Requirements for the small pinion on the fastest reduction shaft of a servo. Heights are from the fixed thrust face that it runs on.

1. Shaft: a fixed 2 mm hardened pin, greased; 3,000 rpm at full speed, with constant reversals.
2. It carries a drive wheel with a 3 mm H7 seat, 1 mm wide, at z 0.1 to 1.1 mm. The wheel must not touch the thrust face.
3. It drives a wheel of 48 teeth, module 0.3, 20°, shift -0.4, at 9 mm centres, z 1.6 to 2.8 mm, with a 4:1 reduction.
4. Another gear on the same pin begins at z 3.25 mm.
5. Stall torque is 0.016 N·m, about 9 N at the teeth.
6. Bores this small cannot be ground in our shop.
7. Quantity: 60,000 a year.

Twelve teeth give the 4:1 ratio. With the +0.4 shift that the wheel calls for, they are cut without undercut, and the root circle grows to 3.09 mm. That matters because the pin takes 2 mm out of the middle: about 0.5 mm of metal is left under the teeth.

The load is light, but the bore turns fast on a hard pin and must not wear. So the pinion is 16MnCr5, turned, reamed, hobbed and case hardened. The bore is reamed to 2.03 mm before hardening. The pressed wheel can close it by up to 0.015 mm and it still runs free.

The wheel's seat is a 3.03 mm spigot, 1.1 mm long, 0.01 to 0.03 mm tight. It is 0.1 mm longer than the wheel, so only its hard end touches the thrust face. The teeth are 2.1 mm wide, which makes the whole 3.2 mm long, just under the next gear.

CAD program (FreeCAD, mm):

```python
"""First pinion."""

import math

import FreeCAD as App
import Part
from FreeCAD import Vector

FIRST_SHIFT, SHIFT, PRESSURE_ANGLE, BACKLASH = 0.3, 0.4, 20, 0.015  # each tooth is thinned by its backlash
WHEEL_BACKLASH = 0.045  # the drive wheel's teeth are thinned more, to leave room for scatter in the distance between shafts


class Teeth:
    def __init__(self, module, count, shift, angle, width, backlash=BACKLASH):
        self.module = module
        self.count = count
        self.shift = shift
        self.angle = angle
        self.width = width
        self.backlash = backlash


FIRST_WHEEL = Teeth(0.3, 50, -FIRST_SHIFT, PRESSURE_ANGLE, 1, WHEEL_BACKLASH)
FIRST_PINION = Teeth(0.3, 12, SHIFT, PRESSURE_ANGLE, 2.1)
PINION_BORE = 2.03
SMALL_SEAT = 3
PRESS = 0.03
THRUST = 0.1  # a spigot stands this proud of its wheel
EDGE_BREAK = 0.1
FIRST_SPIGOT = FIRST_WHEEL.width + THRUST


def tip_d(teeth):
    return teeth.module * (teeth.count + 2 + 2 * teeth.shift)


def tooth_gaps(teeth, z=0):
    """The gaps between involute teeth, 2.25 modules deep, with a tooth on +x."""
    angle = math.radians(teeth.angle)
    pitch_r = teeth.module * teeth.count / 2
    base_r = pitch_r * math.cos(angle)
    root_r = tip_d(teeth) / 2 - 2.25 * teeth.module
    outer_r = tip_d(teeth) / 2 + 0.15 * teeth.module
    thick = teeth.module * (math.pi / 2 + 2 * teeth.shift * math.tan(angle)) - teeth.backlash
    middle = math.pi / teeth.count

    def flank(r, side):
        roll = math.acos(min(base_r / r, 1))
        half = middle - thick / (2 * pitch_r) - (math.tan(angle) - angle) + (math.tan(roll) - roll)
        return Vector(r * math.cos(middle + side * half), r * math.sin(middle + side * half), z)

    foot_r = root_r + 0.22 * teeth.module  # below this the root is rounded
    start = max(base_r, foot_r)
    radii = [start + (outer_r - start) * (k / 4) ** 1.5 for k in range(5)]
    sides = []
    for side in (-1, 1):
        curve = Part.BSplineCurve()
        curve.interpolate([flank(r, side) for r in radii])
        edges = [curve.toShape()]
        if start > foot_r:
            edges.append(Part.LineSegment(flank(foot_r, side), flank(start, side)).toShape())
        sides.append(edges)
    root = Part.Arc(flank(foot_r, -1), flank(root_r, 0), flank(foot_r, 1)).toShape()
    outer = Part.Arc(flank(outer_r, -1), flank(outer_r, 0), flank(outer_r, 1)).toShape()
    gap = Part.Face(Part.Wire([*reversed(sides[0]), outer, *sides[1], root]))
    return [gap.rotated(Vector(0, 0, 0), Vector(0, 0, 1), k * 360 / teeth.count) for k in range(teeth.count)]


def gear_blank(outline):
    """A turned blank: outline is its half section as (radius, z) corners."""
    points = [Vector(r, 0, z) for r, z in outline]
    section = Part.Face(Part.makePolygon(points + points[:1]))
    return section.revolve(Vector(0, 0, 0), Vector(0, 0, 1), 360)


def rim(teeth, z=0):
    """The corners of a blank's toothed rim from z upward, with both edges broken."""
    r, top = tip_d(teeth) / 2, z + teeth.width
    return [(r - EDGE_BREAK, z), (r, z + EDGE_BREAK), (r, top - EDGE_BREAK), (r - EDGE_BREAK, top)]


teeth = FIRST_PINION
seat = SMALL_SEAT
length = FIRST_SPIGOT

r, bore = (seat + PRESS) / 2, PINION_BORE / 2
blank = gear_blank([(bore, 0), (r - EDGE_BREAK, 0), (r, EDGE_BREAK), (r, length), *rim(teeth, length), (bore, length + teeth.width)])
# turn the blank's seam into a gap, so that it splits no tooth
blank = blank.rotated(Vector(0, 0, 0), Vector(0, 0, 1), 180 / teeth.count)
pinion = blank.cut([gap.extrude(Vector(0, 0, teeth.width)) for gap in tooth_gaps(teeth, length)])

result = pinion
Part.show(result)
```
